We need an impeller for at least 60 m of head at 35 m³/h, at 3500 rpm, clockwise seen from the drive end. Zero is the shaft's shoulder; positive is towards the suction.

- Shaft: 21.97 mm, with a 6 × 6 × 20 key at 9 to 29 whose top is 13.5 mm from the axis.
- Sleeve: 34.92 mm outside, ending at 8, O-ring groove at 3.2 to 6.
- Nut: 28.92 mm nose seated at 32, O-ring groove at 34 to 36.8.
- Seal spring plate: 39 mm bore, rests on the hub at 1 with 130 N.
- Seal housing: front face at 25.
- Casing: front wall no nearer than 49, spiral at least 114 mm in radius.
- Wear ring: 68 mm bore, 67 to 82; wall beyond it at 85.

Torque is 41 N m. Liquids are water and mild chemicals to 100 °C. Make 1,500 a year.

Head sets the diameter. At 205 mm the tip runs at 37.6 m/s, and 37.6²/9.81 × 0.54 gives about 78 m at no flow. I estimate 69 m at 40 m³/h, to be tested.

Two shrouds enclose five backward-curved vanes, so the impeller seals on its eye and needs no axial setting. The passage narrows from 13 mm to 8 mm at the rim. Such closed passages suit 316 investment casting round a soluble core, with 4 mm shrouds and vanes. Turning, broaching and balancing follow.

The eye ring is 67.25 mm, 0.75 mm under its wear ring. The hub seats between sleeve and nut over 24 mm. Its keyway runs through, for the broach. The key presses with 41 N m / 11 mm = 3.7 kN on 14 × 2.5 mm, or 106 MPa, under the yield of 205. Cones at both recess mouths lead the O-rings in.

CAD program (build123d, mm):

```python
"""Impeller."""

from math import cos, radians, sin
from build123d import *

WEAR_BORE = 68
WEAR_PLAY = 0.75
WEAR_LEAD = 1.5
IMPELLER_D, SHROUD, VANES, VANE_T = 205, 4, 5, 4  # 8-1/16 in
VANE_PATH = [(24, 0), (62, -80), (100, -124)]  # radius, degrees
PASSAGE_X, OUTLET_W, INLET_W = 32, 8, 13
EYE_D, EYE_RING_D, EYE_X = 55, WEAR_BORE - WEAR_PLAY, 83
HUB_BACK, HUB_FRONT, HUB_D, HUB_RECESS = 1, 39, 46, 7
HUB_BORE, SLEEVE_RECESS_D, NUT_RECESS_D = 22, 35, 29
KEY_W = 6
HUB_KEYWAY = 13.8
HUB_LEAD = 0.9
HUB_LEAD_L = 2.2
HUB_SEAT_BACK, HUB_SEAT_FRONT = HUB_BACK + HUB_RECESS, HUB_FRONT - HUB_RECESS


def polar(r, angle):
    return r * cos(radians(angle)), r * sin(radians(angle))


def across(x):
    return Plane.YZ.offset(x)


def outline(points, plane=Plane.XY):
    """A face from corners (u, v) or (u, v, radius)."""
    with BuildSketch(plane) as face:
        Polygon(*[p[:2] for p in points], align=None)
        for u, v, radius in (p for p in points if len(p) == 3):
            fillet(face.vertices().sort_by_distance((u, v, 0))[0], radius)
    return face.sketch


def turned(points, degrees=360):
    """A solid of revolution about X from corners (x, r) or (x, r, radius)."""
    with BuildPart() as body:
        revolve(outline(points), Axis.X, degrees)
    return body.part


def edges_at(part, x):
    return part.edges().filter_by(lambda e: all(abs((e @ t).X - x) < 1e-3 for t in (0, 0.5, 1)))


def impeller_outside(stock=0):
    """Stock lies on the hub, the rim and the eye ring."""
    back, front, tip, hub, eye = PASSAGE_X - SHROUD, PASSAGE_X + SHROUD, IMPELLER_D / 2 + stock, HUB_D / 2 + stock, EYE_RING_D / 2 + stock
    return turned([(HUB_BACK - stock, 0), (HUB_BACK - stock, hub), (back - 8, hub), (back - 8, HUB_D / 2 + 2), (back, HUB_D / 2 + 2, 4), (back, tip), (front + OUTLET_W, tip),
                   (front + INLET_W - 0.5, EYE_RING_D / 2 + 2), (front + INLET_W - 0.5, eye), (EYE_X + stock, eye), (EYE_X + stock, 0)])


def impeller_passages(stock=0):
    """The room between the shrouds, less the backward-curved vanes."""
    tip, mouth = IMPELLER_D / 2 + stock, EYE_X + stock
    with BuildPart() as room:
        add(turned([(PASSAGE_X, tip), (PASSAGE_X, 19, 5), (HUB_FRONT, 18), (HUB_FRONT, 0), (mouth, 0), (mouth, EYE_D / 2),
                    (PASSAGE_X + INLET_W, EYE_D / 2, 8), (PASSAGE_X + OUTLET_W, tip)]))
        with BuildSketch(across(PASSAGE_X - 1)):
            with PolarLocations(0, VANES):
                SlotArc(Edge.make_three_point_arc(*[polar(*p) for p in VANE_PATH]), VANE_T)
        extrude(amount=INLET_W + 12, mode=Mode.SUBTRACT)
    return room.part


HUB_REAR_BORE = [(HUB_BACK, SLEEVE_RECESS_D / 2 + HUB_LEAD), (HUB_BACK + HUB_LEAD_L, SLEEVE_RECESS_D / 2), (HUB_SEAT_BACK, SLEEVE_RECESS_D / 2), (HUB_SEAT_BACK, HUB_BORE / 2)]
HUB_FRONT_BORE = [(HUB_SEAT_FRONT, HUB_BORE / 2), (HUB_SEAT_FRONT, NUT_RECESS_D / 2), (HUB_FRONT - HUB_LEAD_L, NUT_RECESS_D / 2), (HUB_FRONT, NUT_RECESS_D / 2 + HUB_LEAD)]

with BuildPart() as impeller:
    add(impeller_outside())
    chamfer(edges_at(impeller, EYE_X), WEAR_LEAD)
    add(impeller_passages(), mode=Mode.SUBTRACT)
    add(turned([(HUB_BACK, 0), *HUB_REAR_BORE, *HUB_FRONT_BORE, (HUB_FRONT, 0)]), mode=Mode.SUBTRACT)
    with Locations((HUB_SEAT_BACK, 0, 0)):
        Box(HUB_SEAT_FRONT - HUB_SEAT_BACK, HUB_KEYWAY, KEY_W, align=(Align.MIN, Align.MIN, Align.CENTER), mode=Mode.SUBTRACT)

result = impeller.part
```
